- Two of these, one turned end for end, form the path that takes 1.5 mm balls from the end of a ball nut's track back to its start.
- Datum: screw axis, middle of the nut. Screw 8 across, right-hand groove, 5 mm lead, balls on an 8.2 circle.
- The track ends 6.25 either way along the axis, level with it, on opposite sides of the screw.
- Seat in the nut: two 3.5 bores from below up to axis level, 6.54 along and 4.1 across, diagonally opposite, joined by a 3.5 wide slot whose top is 6 below the axis.
- A spring strip 0.3 thick presses from below. The rail's floor is 10.1 below the axis.
- Balls must leave the groove without a jolt in both directions, at up to 6,000 rpm.
- 6,000 a year.

A bent tube can't be moulded in one piece with a smooth curved bore, so it is split along its middle. Each half is an open acetal channel, and one cavity serves both. A fully round tongue would catch in the mould, which opens square to the split: its flank towards the nut's middle overhangs its own root by up to 0.16. So that flank is cut flat, parallel to the opening and 0.75 from the leg's middle, where it hides none of the wall beside it. This takes up to 0.3 off the tongue low down and next to nothing at its tip, and the half leaves the mould freely.

Outside it is 3.4 across for the 3.5 seat, which keeps the halves shut and in line. The 1.85 bore gives the balls 0.35 of play. The legs are 15.4 apart and the cross run lies 7.7 below the axis, so the tube's underside is 9.4 below: 0.7 above the rail's floor, with the strip in between.

The bore first leans with the screw's lead angle for 1.5 mm and only then runs straight down, so a ball leaves along its own path. At one leg a tongue of 1.3 section fills the screw's groove behind that point and turns the balls out. It starts blunt, 1.7 below the axis, since a feather edge would break. Elsewhere the half is scooped to 4.15 radius, 0.15 clear of the screw.

The model, in CadQuery:

```python
"""Return tube half."""

from math import atan2, degrees, hypot, pi
import cadquery as cq

AXIS_Z = 13.5
LEAD = 5
PITCH_R = 4.1
TURNS = 2.5
TRACK_X, PICK_UP, HELIX_SLOPE = TURNS * LEAD / 2, 1.5, LEAD / (2 * pi * PITCH_R)  # the return follows the lead angle for PICK_UP
LEG_X = TRACK_X + PICK_UP * HELIX_SLOPE
TUBE_SPAN, TUBE_SKEW = 2 * hypot(LEG_X, PITCH_R), degrees(atan2(PITCH_R, LEG_X))
TUBE_D = 3.4
TUBE_BORE = 1.85
TUBE_BEND = 1.75
TUBE_Z = 5.8
TONGUE_D, TONGUE_TIP, SCOOP_R = 1.3, 1.7, 4.15  # the tongue fills the screw's groove, and starts blunt so far under the axis
TONGUE_FLANK = 0.75  # from the leg's middle to the tongue's flat flank, which is parallel to the mould's opening


def tube_path(*mouth):
    """From the mouth down one leg, under the screw and up the other leg."""
    leg = [*mouth, (-LEG_X, PITCH_R, TUBE_Z - AXIS_Z)]
    return [cq.Vector(*p) for p in leg + [(-x, -y, z) for x, y, z in leg[::-1]]]


def ball_path(above=0):
    """It leaves the groove along the helix's tangent, level with the screw's axis."""
    return tube_path((above * HELIX_SLOPE - TRACK_X, PITCH_R, above), (-LEG_X, PITCH_R, -PICK_UP))


def tube_sweep(d, points):
    path = cq.Wire.makePolygon(points).fillet(TUBE_BEND)
    mouth = cq.Plane(origin=points[0], normal=points[1] - points[0])
    return cq.Workplane(mouth).circle(d / 2).sweep(path, transition="transformed")


def tube_outside():
    return tube_sweep(TUBE_D, tube_path((-LEG_X, PITCH_R, 0)))


def tube_bore():
    return tube_sweep(TUBE_BORE, ball_path(0.5))


def screw_room():
    """What the screw takes from the tube: all but the tongue that reaches into its groove."""
    turn = (
        cq.Workplane("XZ")
        .moveTo(PITCH_R, 0)
        .circle(TONGUE_D / 2)
        .sweep(cq.Wire.makeHelix(LEAD, LEAD, PITCH_R), isFrenet=True)
    )
    across = cq.Plane.named("YZ", (-TRACK_X - LEAD, 0, 0))
    rib = cq.Workplane(obj=turn.val().moved(cq.Location(across)))
    # one side of this block cuts the flank, so it is turned to the split plane
    below = (
        cq.Workplane("XY", origin=(TONGUE_FLANK - TUBE_SPAN / 2 - LEAD, 0, -TONGUE_TIP))
        .rect(2 * LEAD, 4 * PITCH_R)
        .extrude(-2 * PITCH_R)
        .rotate((0, 0, 0), (0, 0, 1), -TUBE_SKEW)
    )
    tongue = rib.intersect(below)
    return cq.Workplane("YZ").circle(SCOOP_R).extrude(TUBE_SPAN, both=True).cut(tongue)


# the tube's split plane is turned onto XY
tube = (
    tube_outside()
    .cut(tube_bore())
    .cut(screw_room())
    .rotate((0, 0, 0), (0, 0, 1), TUBE_SKEW)
    .rotate((0, 0, 0), (1, 0, 0), -90)
)
half = tube.intersect(
    cq.Workplane("XY").box(2 * TUBE_SPAN, 2 * AXIS_Z, TUBE_D, centered=(True, True, False))
)

result = half
```
